From below, an open shaft leads through a pool robot's filter to the button and charging port in the underside of its dry housing, and the joint at its top must keep the pumps from drawing unfiltered water through it. From the shaft's centre, the filter ends there in a collar with a rim 2.4 mm wide, 32.7 x 73.8 mm outside with 5 mm corners, which stops 3 mm below the housing's flat underside each time the owner closes the robot by hand. Inside the rim the housing has the outer half of a round collar, 24.9 mm across and centred 20.8 mm from the centre toward one short end, and along one long side its underside begins to round off 15.4 mm from the centre; the joint sits in chlorinated water, and 50,000 are needed a year.

The robot is opened after every run, and a hand sets the top down, so the joint has to forgive small errors of height and place. A soft ring stuck to the housing does that. The filter's rim simply presses into it.

I use closed-cell EPDM foam, which stands chlorinated water and doesn't soak it up. It is 4 mm thick in a 3 mm gap, so it is squeezed by a quarter.

The ring is 4.4 mm wide, against 2.4 mm of rim. That leaves 0.7 mm inside and 1.2 mm outside for misplacing. More isn't possible on the inside, where the round collar passes with about half a millimetre to spare. Along one long side the outer 2 mm run onto the housing's rounded edge and seal less firmly, but most of the rim still meets flat ground.

A flat ring with an adhesive back is cut from sheet on a steel-rule die, for very little money.

The part in FreeCAD (millimetres):

```python
"""Service seal."""

import math
import FreeCAD as App
import Part
from FreeCAD import Vector

TRAY_Z = 11
SERVICE_X = 44.5
SERVICE_FRONT_Y = -51
SERVICE_W = 28.6
SERVICE_R = 3
VANE_AT = (SERVICE_X, 8, 27.5)
VANE_T = 2
VANE_SWING = 30
SERVICE_SEAL_T = 4


def tan(degrees):
    return math.tan(math.radians(degrees))


def rounded(plan, z, inset=0):
    """A level rectangle from its half sizes and corner radius."""
    half_x, half_y, radius = (size - inset for size in plan)
    x, y = half_x - radius, half_y - radius
    up = Vector(0, 0, 1)
    return Part.Face(Part.Wire([
        Part.makeLine(Vector(half_x, -y, z), Vector(half_x, y, z)),
        Part.makeCircle(radius, Vector(x, y, z), up, 0, 90),
        Part.makeLine(Vector(x, half_y, z), Vector(-x, half_y, z)),
        Part.makeCircle(radius, Vector(-x, y, z), up, 90, 180),
        Part.makeLine(Vector(-half_x, y, z), Vector(-half_x, -y, z)),
        Part.makeCircle(radius, Vector(-x, -y, z), up, 180, 270),
        Part.makeLine(Vector(-x, -half_y, z), Vector(x, -half_y, z)),
        Part.makeCircle(radius, Vector(x, -y, z), up, 270, 360),
    ]))


VANE_GAP = (VANE_AT[2] - TRAY_Z) * tan(VANE_SWING) + VANE_T / 2 / math.cos(math.radians(VANE_SWING))  # a vane hangs in the shaft, and the room for its swing, from its pivot to the shaft's end, sets the shaft's length


def service_plan(z, grow):
    """The service shaft's section at a height."""
    back = VANE_AT[1] + VANE_GAP
    plan = rounded((SERVICE_W / 2, (back - SERVICE_FRONT_Y) / 2, SERVICE_R), z, -grow)
    return plan.translated(Vector(SERVICE_X, (SERVICE_FRONT_Y + back) / 2, 0))


def make_service_seal():
    """Stuck under the dry housing by its upper face; the filter's collar presses into it and shuts the service shaft off from the pumps' suction.
    The shaft's centre is at x = 44.5, y = -16.2; the housing's round collar lies toward -y, and its rounded edge toward +x."""
    height = Vector(0, 0, SERVICE_SEAL_T)
    seal = service_plan(0, 3.3).extrude(height)
    return seal.cut(service_plan(0, -1.1).extrude(height))


result = make_service_seal()
Part.show(result)
```
